We need a rail that carries two castors along each end of a 430 kg cabinet on wheels. Measure from the middle of the cabinet's end face and from the castors' mounting face.

- Cabinet: two M10 bolts come straight out of the end face, 246 mm either side of the middle and 26 mm above the mounting face. Their washers are 20 mm across.
- Castors: swivel centres 296 mm either side of the middle and 37 mm out from the end face. Each has an M12 stem with 21 mm of thread, a nut 10.8 mm high, and a collar of 40 mm that needs a flat seat. The wheel's axle trails 35 mm from the swivel centre, and can swing to any side.
- Load: on an uneven floor two diagonal wheels can carry nearly everything, so allow 2,200 N upward at one castor.

Feet pass close by, so no sharp outer corners. 60 rails a year.

With its wheel swung outward, the castor pushes up 37 + 35 = 72 mm outside the bolted face, so the rail is an angle that works in bending. I fold it from 6 mm S420MC plate. With about 80 mm of rail helping each castor, the stress at the upright leg is 2,200 × 69 ÷ (80 × 6²/6) = 316 MPa. That is 81 MPa over the yield point of plain S235, which would bend for good under the full load.

S420MC yields at 420 MPa, a third above that stress, and in 6 mm plate it still folds to an 8 mm inside radius. Going up to 8 mm S235 instead would bring the stress down to 175 MPa, but the bend would then end 16 mm from each outer face, just where the bolt's washer begins, and leave it no play.

The legs are 65 and 45 mm. The bend has an 8 mm inside radius and ends 14 mm from each outer face. That leaves the castor's collar a flat seat from 17 to 57 mm, and keeps the bolt's washer 2 mm clear of the curve. Plate and nut use 16.8 mm of the 21 mm stem.

The 690 mm blank is laser-cut, with 27 mm snipes on its outer corners for passing feet. The 11 and 13 mm holes lie near the bend, so they are drilled after folding. Powder coating finishes it.

CAD program (OpenSCAD, mm):

```openscad
// Castor rail, of S420MC: in S235 it would yield when a loaded wheel is swung outward.

$fn = 96;

eps = 0.01;
BOTH = [-1, 1];
HALF_Y = 516;
FRAME_Z0 = 125;
TUBE_W = 40;
RAIL_L = 690;
RAIL_W = 65;
RAIL_H = 45;
RAIL_T = 6;
RAIL_SNIPE = 27;
RAIL_R = 8;  // inside radius of the fold
RAIL_BOLT_X = 246;
RAIL_BOLT_Z = FRAME_Z0 + TUBE_W / 2;
CASTOR_X = 296;
CASTOR_Y = 553;
CASTOR_H = FRAME_Z0 - RAIL_T;
CLEAR_10 = 11;  // clearance holes for M10 and M12
CLEAR_12 = 13;

// Rectangle up to [w, h], its lower left corner rounded by r about [c, c]
module round_corner(w, h, c, r) {
    hull() {
        translate([c, c]) circle(r);
        translate([c - r, c]) square([w - c + r, h - c]);
        translate([c, c - r]) square([w - c, h - c + r]);
    }
}

// Section of a sheet of thickness t, folded to an angle with inside radius r
module bent(w, h, t, r) {
    difference() {
        round_corner(w, h, r + t, r + t);
        round_corner(w + eps, h + eps, r + t, r);
    }
}

module drill(d, depth) {
    translate([0, 0, -eps]) cylinder(d = d, h = depth + 2 * eps);
}

// Cuts the corner of the flat flange at the +x end
module snipe() {
    translate([RAIL_L / 2, RAIL_W, -eps])
        linear_extrude(RAIL_T + 2 * eps)
            polygon([
                [-RAIL_SNIPE - eps, eps],
                [eps, -RAIL_SNIPE - eps],
                [eps, eps]
            ]);
}

// Angle along the x axis, folded from plate, as the mill is too short to cut the corners of a rolled one
difference() {
    rotate([90, 0, 90])
        linear_extrude(RAIL_L, center = true)
            bent(RAIL_W, RAIL_H, RAIL_T, RAIL_R);

    snipe();
    mirror([1, 0, 0]) snipe();

    for (i = BOTH) {
        translate([i * RAIL_BOLT_X, 0, RAIL_BOLT_Z - CASTOR_H])
            rotate([-90, 0, 0]) drill(CLEAR_10, RAIL_T);
        translate([i * CASTOR_X, CASTOR_Y - HALF_Y, 0])
            drill(CLEAR_12, RAIL_T);
    }
}
```
